Job: shut off an electronics bay from the tank window in a drone's body, and join the two decks there so that the bay resists twisting. One stands at each end of the window. I want a single part for both, 200 a year.

Taking the nose position, y forward from the body's centre:
- The decks' inner faces are 54 mm apart. The window ends at y = 159, and plugs in the bay start at y = 178.5.
- M3 screws come through both decks at y = 170, x = 0, ±52 and ±94.
- At the nose only, two M5 bolts come up through the lower deck at y = 170, x = ±36. Each carries 50 N of battery basket in a hard landing.
- An 8.5 mm lead crosses at y = 171, 21 mm above the lower deck, and thinner ones at y = 169, about 35 above it. Others pass along the side walls, whose inner faces are at x = ±130.5.

Spilt spray reaches the window side.

Only 19.5 mm is free between window and plugs, and the crossing leads share it. A channel suits that: a web at y = 160 with two 18 mm flanges pointing into the bay, ending at 178. The leads lie between the flanges.

It is 1.5 mm 5052-H32, laser-cut and folded with a 1.5 mm inside radius. The web is the full 54 mm high, so both flanges sit flat on the decks and carry shear from one to the other.

A length of 208 mm leaves 26.5 mm at each end for the leads along the side walls. The bay is therefore screened from splashes, not sealed.

Each flange has five 4.2 mm holes for pressed-in M3 nuts. The lower one also has two 6.4 mm holes for M5 nuts. They stay empty at the tail, which is the price of one part for both ends.

The model, in OpenSCAD:

```openscad
// Bulkhead. Drawn for the tail; turned about, it stands at the nose and carries the basket's rear nuts. The cables pass its ends.

$fn = 96;

SIDES = [1, -1];
CLINCH_3 = 4.2;  // self-clinching nuts: shank
CLINCH_5 = 6.4;
BAY_H = 54;
WINDOW_Y = 159;
WALL_T = 1.5;
BEND_R = 1.5;
BULKHEAD_X = 104;
BULKHEAD_Y = WINDOW_Y + 1;
BULKHEAD_FLANGE = 18;
BULKHEAD_LINE = BULKHEAD_Y + 10;  // screw line in the flanges
LID_SCREW_XS = [-52, 0, 52];
BULKHEAD_SCREW_X = 94;
END_BOLT_X = 36;
BASKET_BOLTS = [for (s = SIDES) [s * END_BOLT_X, -BULKHEAD_LINE]];
WALL_ROW = [for (x = concat(-BULKHEAD_SCREW_X, LID_SCREW_XS, BULKHEAD_SCREW_X)) [x, -BULKHEAD_LINE]];

// The section of a wall: a web at `face` and two flanges that point to its lower side.
module channel(face, flange) {
    outer_r = BEND_R + WALL_T;

    module core()
        translate([face - 2 * flange, -BAY_H / 2 + outer_r])
            square([2 * flange - outer_r, BAY_H - 2 * outer_r]);

    intersection() {
        translate([face - flange, -BAY_H / 2])
            square([flange, BAY_H]);
        difference() {
            offset(r = outer_r) core();
            offset(r = BEND_R) core();
        }
    }
}

module flange_holes(places, diameter, flanges = SIDES) {
    for (p = places, s = flanges)
        translate([p[0], p[1], s > 0 ? 0 : -BAY_H])
            cylinder(d = diameter, h = BAY_H);
}

difference() {
    rotate([90, 0, 90])
        linear_extrude(2 * BULKHEAD_X, center = true)
            channel(-BULKHEAD_Y, BULKHEAD_FLANGE);
    flange_holes(WALL_ROW, CLINCH_3);
    flange_holes(BASKET_BOLTS, CLINCH_5, [-1]);
}
```
